An underwater vehicle's crash cage has a top rail and a skid on each side. This part ties them together near the front and carries one of the four hull mounts.

- Heights are from the floor. Both rails are 32 mm stainless tube, with centre lines at 16 and 550 mm; the part is welded to them in their common plane.
- A plastic strip, 22 mm thick, lies against its inner face and ends at height 515. Two lugs on the strip, 35.5 mm wide and 23.5 mm high with 3 mm corners, key into the part at heights 485 and 100. M6 screws hold the strip at 461 and 124.
- The mount's M8 bolt, with a 21 mm washer, sits at height 400 and is tightened from outside. The mount is a rubber bobbin, 25 mm long, on the strip's inner side.
- Lugs, screws and bolt share one vertical centre line.
- Worst load: 600 N vertical at the mount, in a snatched lift.
- Sea water, scraping on concrete, and bare hands on the open edges.
- 50 a year.

The part has to hold two rails apart and take a strip's lugs, all in one plane, so a flat plate will do. I laser-cut it from 2 mm 316 sheet, which welds to the stainless rails and needs no paint that scraping would remove.

It is 502 mm tall, which fills the space between the tubes, and 145 mm wide. The slots are 36 × 24 mm, 0.5 mm larger than the lugs. The lugs carry the load, so the screws only hold the strip on: 600 / (2 × 29.5 × 2) is about 5 MPa on the slots' straight edges.

Three 80 mm windows take out about 0.24 kg. The top one is centred at 400 mm, so the mount's washer and a key pass through it. Beside a window, 65 × 2 mm of plate remains, which sees 4.6 MPa of direct load. Bending counts for more. The load acts up to 22 + 25 + 1 = 48 mm inboard of the plate's middle, which makes 28.8 N m. The strip passes that on as a pair of 73.7 N forces, at its lower screw and its top end, 391 mm apart. With the plate taken as hinged at the rails, each rail holds it with 28,800 / 502 = 57.4 N. Beside the lowest window that leaves 57.4 × 158 − 73.7 × 66 = 4,200 N mm, and 4,200 / (65 × 2² / 6) is 97 MPa, under half of 316's yield of 205 MPa. The open edges are broken before welding, for the hands that grip them.

CAD program (CadQuery, mm):

```python
"""Front upright, drawn lying flat: the Y axis is the height over the floor, and X runs aft from the plate's middle."""

import math
import cadquery as cq


def cos(degrees):
    return math.cos(math.radians(degrees))


def tan(degrees):
    return math.tan(math.radians(degrees))


HEIGHT = 566
RAIL_D = 32
TOP_Z = HEIGHT - RAIL_D / 2
SKID_Z = RAIL_D / 2
HEEL_Y, RISE = 215, 34  # the skid turns up toward the stern
UPRIGHT_T, UPRIGHT_W, SLOT_W, SLOT_H = 2, 145, 36, 24
FRONT_Y, FRONT_WINDOW, FRONT_WINDOWS, FRONT_SLOTS = -412, 80, (400, 295, 190), (485, 100)
HANGER_SCREW = 24


def hanger_screws(slots):
    return slots[0] - HANGER_SCREW, slots[1] + HANGER_SCREW


y = FRONT_Y
window = FRONT_WINDOW
windows = FRONT_WINDOWS
slots = FRONT_SLOTS


def foot(x):
    return SKID_Z + RAIL_D / 2 if y + x < HEEL_Y else SKID_Z + (y + x - HEEL_Y) * tan(RISE) + RAIL_D / 2 / cos(RISE)


half, top = UPRIGHT_W / 2, TOP_Z - RAIL_D / 2

slot_cutter = (
    cq.Workplane("XY")
    .pushPoints([(0, z) for z in slots])
    .rect(SLOT_W, SLOT_H)
    .extrude(UPRIGHT_T)
    .edges("|Z")
    .fillet(2)
)

plate = (
    cq.Workplane("XY")
    .polyline([(-half, foot(-half)), (half, foot(half)), (half, top), (-half, top)])
    .close()
    .extrude(UPRIGHT_T)
    .pushPoints([(0, z) for z in windows])
    .circle(window / 2)
    .cutBlind(UPRIGHT_T)
    .cut(slot_cutter)
    .pushPoints([(0, z) for z in hanger_screws(slots)])
    .circle(6.6 / 2)
    .cutBlind(UPRIGHT_T)
)

result = plate
```
